A solid propeller blade for a spraying drone is too thick at its neck to mould in one go, so this insert is made first and the blade, in PA6-GF30, is moulded over it, 160,000 times a year. The finished blade turns clockwise seen from above at up to 2,500 rpm and has a pitch of 381 mm; measured from its pivot, it is 27 mm wide and 12.4 mm thick at 18 mm, 48 by 11.5 at 70, 80 by 8.6 at 190, 57 by 5.6 at 420 and 26 by 2.4 at the tip, 644 mm out, with a root 30 mm across and 13 mm high round a 12.2 mm hole. Toward the tip it droops by 26 mm. The insert must keep its place under the pressure of the second moulding and become one with the blade.

The aim is that neither shot is thick enough to leave voids. I give the core 36% of the blade's thickness. At the neck that is 4.5 mm, with about 4 mm of blade above and below. In the root, a plate 4.7 mm high leaves 4.15 mm on each face.

The core is injection-moulded in the same PA6-GF30 as the blade, so the second shot can fuse with it and both shrink alike. It follows the blade's twist and droop, and fills the chord from 8% to 78%, which keeps it out of the thin edges. It ends 435 mm from the pivot, where the blade is thin enough to mould solid.

A collar round the pivot hole, 17 mm across and the root's full 13 mm high, and 32 pips, each 6 × 2.5 mm, reach through to both faces of the blade. They stand on the walls of the second mould and keep the long, thin core from bending aside. There are two pips every 26 mm from 44 to 435 mm from the pivot, at 18% and 64% of the chord, so that the middle of the pressure, at 43%, lies between them.

Fewer would not hold it. With no collar and the first pip 174 mm from the pivot, the core midway between is 39 mm wide with a second moment of area of about 115 mm⁴. Even at the 9,000 MPa of cold, dry nylon, a difference of 0.01 MPa between its faces would bend it by 5 × 0.39 × 174⁴ / (384 × 9,000 × 115) = 4.5 mm, and it has only 3.5 mm of room. With pips every 26 mm, even 1 MPa bends it there by only about 5 × 39 × 26⁴ / (384 × 9,000 × 115) = 0.2 mm. Near its outer end the core is 40 mm wide but only 2 mm thick, with about 17 mm⁴, and 1 MPa bends it by about 5 × 40 × 26⁴ / (384 × 9,000 × 17) = 1.6 mm, where it has 1.8 mm of room. The last two pips stand half beyond the core's end, for if its last 26 mm were free, 1 MPa would bend them by 40 × 26⁴ / (8 × 9,000 × 17) = 15 mm.

The melt warms the core and softens it, so the first blades must be sawn through to see that it lies in the middle. The blade's designer must leave room for the same collar and pips in the blade's drawing. The pivot hole passes through the core as well.

The part in CadQuery (millimetres):

```python
"""Lower blade core CW."""

import math
import cadquery as cq

SIDES = (1, -1)
BLADE_PIVOT = 42
BLADE_ROOT_H = 13
BLADE_ROOT_R = 15
BLADE_SLEEVE_D = 12
PROPELLER_D = 1372
LOWER_PITCH = 381
BLADE_ROWS = [(18, 27, 12.4, 0), (36, 32, 12.4, 0.04), (70, 48, 11.5, 0.5), (120, 71, 10, 0.95), (190, 80, 8.6, 1), (300, 72, 7.2, 1),
              (420, 57, 5.6, 1), (540, 41, 4, 1), (PROPELLER_D / 2 - BLADE_PIVOT, 26, 2.4, 1)]
BLADE_STATIONS, BLADE_DROOP = 25, 26
CORE_REACH, CORE_FILL, CORE_END, CORE_ROOT, CORE_COLLAR = (0.08, 0.78), 0.36, 16, (22, 12, 4.7), 17
CORE_PIPS = [(station, k) for station in range(1, CORE_END + 1) for k in (2, 5)]  # stations and points of the pips that stand on the second mould
Z = cq.Vector(0, 0, 1)


def pad_both(profile, half, draft):
    """Extruded to both sides of a parting plane."""
    return profile.extrude(half, taper=draft).mirror("XY", union=True)


def blade_stations():
    """Sections at even steps, on a smooth curve through the rows."""
    first, last = BLADE_ROWS[0][0], BLADE_ROWS[-1][0]
    rates = [[(v - u) / (b[0] - a[0]) for u, v in zip(a, b)] for a, b in zip(BLADE_ROWS, BLADE_ROWS[1:])]
    slopes = [rates[0], *([2 * p * q / (p + q) if p * q > 0 else 0 for p, q in zip(a, b)] for a, b in zip(rates, rates[1:])), rates[-1]]
    stations = []
    for i in range(BLADE_STATIONS):
        span = first + (last - first) * i / (BLADE_STATIONS - 1)
        k = sum(row[0] <= span for row in BLADE_ROWS[1:-1])
        h = BLADE_ROWS[k + 1][0] - BLADE_ROWS[k][0]
        t = (span - BLADE_ROWS[k][0]) / h
        stations.append([(1 + 2 * t) * (1 - t) ** 2 * a + t * (1 - t) ** 2 * h * p + t * t * (3 - 2 * t) * b + t * t * (t - 1) * h * q
                         for a, b, p, q in zip(BLADE_ROWS[k], BLADE_ROWS[k + 1], slopes[k], slopes[k + 1])])
    return stations


def blade_section(row, pitch, hand, core=False):
    """Points along the mean line of a section of the blade or its core, from the leading edge back, each with half the thickness there."""
    span, chord, thick, share = row
    (start, end), fill = (CORE_REACH, CORE_FILL) if core else ((0, 1), 1)
    angle, camber = share * math.atan(pitch / (2 * math.pi * (span + BLADE_PIVOT))), 0.045 * chord * share
    fullness = [(start + t * (end - start), f) for t, f in ((0, 0), (0.04, 0.5), (0.14, 0.85), (0.32, 1), (0.55, 0.88), (0.8, 0.5), (1, 0))]
    droop = BLADE_DROOP * (span / BLADE_ROWS[-1][0]) ** 2
    return [(cq.Vector(span, hand * (0.5 - t) * chord * math.cos(angle), (0.5 - t) * chord * math.sin(angle) + 4 * camber * t * (1 - t) - droop),
             0.5 + f * (fill * thick - 1) / 2)
            for t, f in fullness]


def blade_sections(pitch, hand, core=False):
    return [blade_section(row, pitch, hand, core) for row in blade_stations()[:CORE_END + 1 if core else None]]


def blade_body(pitch, hand, core=False):
    """hand: 1 turns anticlockwise seen from above."""
    sections, wires = blade_sections(pitch, hand, core), []
    for section in sections:
        back, face = ([p + Z * (s * half) for p, half in section] for s in SIDES)
        curves = [cq.Edge.makeSpline(side, parameters=[0, 0.08, 0.18, 0.35, 0.57, 0.8, 1]) for side in (back, face)]
        wires.append(cq.Wire.assembleEdges([curves[0], cq.Edge.makeLine(back[-1], face[-1]), curves[1], cq.Edge.makeLine(face[0], back[0])]))
    reach, r, high = CORE_ROOT if core else (24, BLADE_ROOT_R, BLADE_ROOT_H)
    root = (
        cq.Sketch()
        .polygon([(reach, r - 1), (-r, r), (-r, -r), (reach, 1 - r), (reach, r - 1)])
        .vertices("<X").fillet(r - 3)
        .reset()
        .vertices(">X").fillet(3)
        .reset()
    )
    body = cq.Workplane(obj=cq.Solid.makeLoft(wires)).union(pad_both(cq.Workplane("XY").placeSketch(root), high / 2, 0.6))
    if core:  # its collar and pips reach past the blade's faces, and are trimmed to them
        past = BLADE_ROOT_H / 2 + 1
        body = body.union(pad_both(cq.Workplane("XY").circle(CORE_COLLAR / 2), past, 0.6))
        pip = pad_both(cq.Workplane("XY").rect(6, 2.5), past, 0.6)
        for station, k in CORE_PIPS:
            at, _ = sections[station][k]
            body = body.union(pip.translate(at))
    return body


def whole_blade(pitch, hand):
    bore = pad_both(cq.Workplane("XY").circle((BLADE_SLEEVE_D + 0.2) / 2), BLADE_ROOT_H / 2, -0.6)
    return blade_body(pitch, hand).cut(bore)


pitch = LOWER_PITCH
hand = -1

# The blade is moulded over this core in the same nylon and fuses with it, so that no shot is thick enough to leave voids in the neck
result = whole_blade(pitch, hand).intersect(blade_body(pitch, hand, core=True))
```
